Where a brake pipe on a light vehicle's steel frame or axle meets a flexible hose or a tee, the fitting needs a fixed support. Each fitting has an M14 × 1.5 stem, a 19 mm hexagon on one side and a thin nut 21 mm across flats on the other. At two places the support lies against the flat side of a rail, with the stem's centre 16 mm below the rail's lower edge. At the other two it stands out edge-on from a tube, with the stem's centre 31 mm from the tube. It must resist about 30 N·m when the nut is tightened, as well as road spray. One shape should serve all four places, which makes 800 a year.

One flat tab can do all four jobs, if its length from hole to end is 31 mm. On the rails 15 mm of that laps the tube and 16 mm hangs below. On the other two tubes the square end butts against the surface.

It is laser cut from 4 mm S235, tumbled, welded on and powder coated. The hole is 14.5 mm for the M14 stem. The fitting's hexagon lies under the rail; its corners reach 11 mm from the centre, which leaves 5 mm to spare. The nut turns on the free side.

The tab is 26 mm wide with a round end, which leaves 5.7 mm of steel beside the hole. Tightening bends it in its own plane: 30 N·m over 4 × 26² / 6 = 451 mm³ gives 67 MPa.

The model, in build123d:

```python
"""Hose guide."""

import math
from build123d import *

UP = (0, 0, 1)
PLATE_T = 4
GUIDE_DROP = 16
GUIDE_LAP = 15
GUIDE_HOLE = 14.5


def polar(radius, degrees, about=(0, 0)):
    return (about[0] + radius * math.cos(math.radians(degrees)), about[1] + radius * math.sin(math.radians(degrees)))


def belt(circles):
    """The outline drawn tight round (x, y, radius) circles that are listed anticlockwise; radius 0 is a corner."""
    def normal(a, b):
        return math.degrees(math.atan2(b[1] - a[1], b[0] - a[0]) - math.acos((a[2] - b[2]) / math.dist(a[:2], b[:2])))
    edges = []
    for a, b, c in zip(circles[-1:] + circles[:-1], circles, circles[1:] + circles[:1]):
        come, go = normal(a, b), normal(b, c)
        if b[2]:
            edges.append(Edge.make_three_point_arc(*(polar(b[2], come + (go - come) % 360 * k / 2, b) for k in range(3))))
        edges.append(Edge.make_line(polar(b[2], go, b), polar(c[2], go, c)))
    return Face(Wire(edges))


face = belt([(-GUIDE_DROP - GUIDE_LAP, -13, 0), (0, 0, 13), (-GUIDE_DROP - GUIDE_LAP, 13, 0)])
thickness = PLATE_T
holes = [(0, 0, GUIDE_HOLE)]

with BuildPart() as cut:
    extrude(face, thickness, dir=UP)
    for x, y, d in holes:
        with Locations((x, y, thickness)):
            Hole(d / 2)

result = cut.part
```
